The tool hangs on this hook at the end of a balancer's rope. Take the centre of its upper eye as origin, Y up, X toward the opening, mm.

Upper end: it links into a rope thimble 12 mm across inside. Thimble and rope together are 4.6 mm wide and 3.8 mm thick where they pass through the hook, which must swing freely.

Lower end: the tool has a closed eye of 10 mm bar.

A sprung latch closes the opening. It turns on a 3 mm rivet at (4.5, −12.5) and straddles the hook, with 6 mm between its cheeks. It rests against the inside of the hook's tip at X 11, between Y −40 and −44. Its coil spring is 5.6 mm in diameter and lies along X at Y −22, from X −3 to X 10.

It must hold 440 N at rest. Oil mist; 20,000 a year.

A flat hook fits between the latch's cheeks and can be blanked in one stroke. I use 5 mm C45 plate, hardened and tempered, then zinc plated.

- The eye is 13.5 mm in a 22 mm round end. That leaves a ring 4.25 × 5 mm, which passes easily through the 12 mm thimble.
- The bowl is 20 mm wide, twice the tool's bar, and lies straight below the eye, so the hook hangs plumb.
- The back carries the largest bending moment. It is 10.5 mm wide, with its middle 15.25 mm from the load. At 440 N it sees 440 × 15.25/92 + 8 = 81 MPa, or about 105 MPa with the bend's curvature, low for this steel.
- A notch 6 mm high, with its floor at X −3, seats the latch's spring.
- The tip's inner face at X 11 stops the latch.
- The 3.2 mm rivet hole is smaller than the plate is thick, so it is drilled rather than pierced.

CAD program (FreeCAD, mm):

```python
"""Bottom hook. Blanked from plate; the rounding of its edges is left to the tumbler"""

import math

import FreeCAD as App
import Part
from FreeCAD import Vector

RIVET_HOLE = 3.2
SNAP_T = 5
SNAP_EYE = 13.5
SNAP_EYE_R = 11
SNAP_BOWL_Y, SNAP_BOWL_R, SNAP_BOTTOM, SNAP_TIP_X = -53.5, 10, -74, 11
SNAP_PIVOT = (4.5, -12.5)
SNAP_SEAT = (-3, -22)
SNAP_OUTLINE = [(-SNAP_EYE_R, SNAP_EYE_R, SNAP_EYE_R - 0.01), (-SNAP_EYE_R, -17, 20), (-20.5, -43, 30), (-20.5, SNAP_BOTTOM, 19.5), (18, SNAP_BOTTOM, 18.9), (18, -40.5, 4), (SNAP_TIP_X, -40.5, 2),
                (SNAP_TIP_X, -48, 10), (SNAP_BOWL_R, SNAP_BOWL_Y - SNAP_BOWL_R, 9.3), (-SNAP_BOWL_R, SNAP_BOWL_Y - SNAP_BOWL_R, 9.9), (-SNAP_BOWL_R, -47, 20), (-7, -37, 10), (2, SNAP_SEAT[1] - 3, 1),
                (SNAP_SEAT[0], SNAP_SEAT[1] - 3, 0.5), (SNAP_SEAT[0], SNAP_SEAT[1] + 3, 0.5), (6, SNAP_SEAT[1] + 3, 2), (9, -14, 4), (9, -7, 4), (SNAP_EYE_R, -3, 6), (SNAP_EYE_R, SNAP_EYE_R, SNAP_EYE_R - 0.01)]


def rounded(corners):
    """A face from corners (x, y) or (x, y, radius)."""
    points = [Vector(c[0], c[1], 0) for c in corners]
    radii = [(*c, 0)[2] for c in corners]
    arcs = []
    for i, (p, r) in enumerate(zip(points, radii)):
        back = (points[i - 1] - p).normalize()
        ahead = (points[(i + 1) % len(points)] - p).normalize()
        half = back.getAngle(ahead) / 2
        setback = r / math.tan(half)
        middle = (back + ahead).normalize() * (r / math.sin(half) - r)
        arcs.append((p + back * setback, p + middle, p + ahead * setback))

    edges = []
    for i, (start, middle, end) in enumerate(arcs):
        if radii[i] > 0:
            edges.append(Part.Arc(start, middle, end).toShape())
        edges.append(Part.LineSegment(end, arcs[(i + 1) % len(arcs)][0]).toShape())
    return Part.Face(Part.Wire(edges))


hook = rounded(SNAP_OUTLINE).extrude(Vector(0, 0, SNAP_T))
hook.translate(Vector(0, 0, -SNAP_T / 2))
hook = hook.cut(Part.makeCylinder(SNAP_EYE / 2, SNAP_T + 2, Vector(0, 0, -SNAP_T / 2 - 1)))
hook = hook.cut(Part.makeCylinder(RIVET_HOLE / 2, SNAP_T + 2, Vector(*SNAP_PIVOT, -SNAP_T / 2 - 1)))

result = hook
Part.show(result)
```
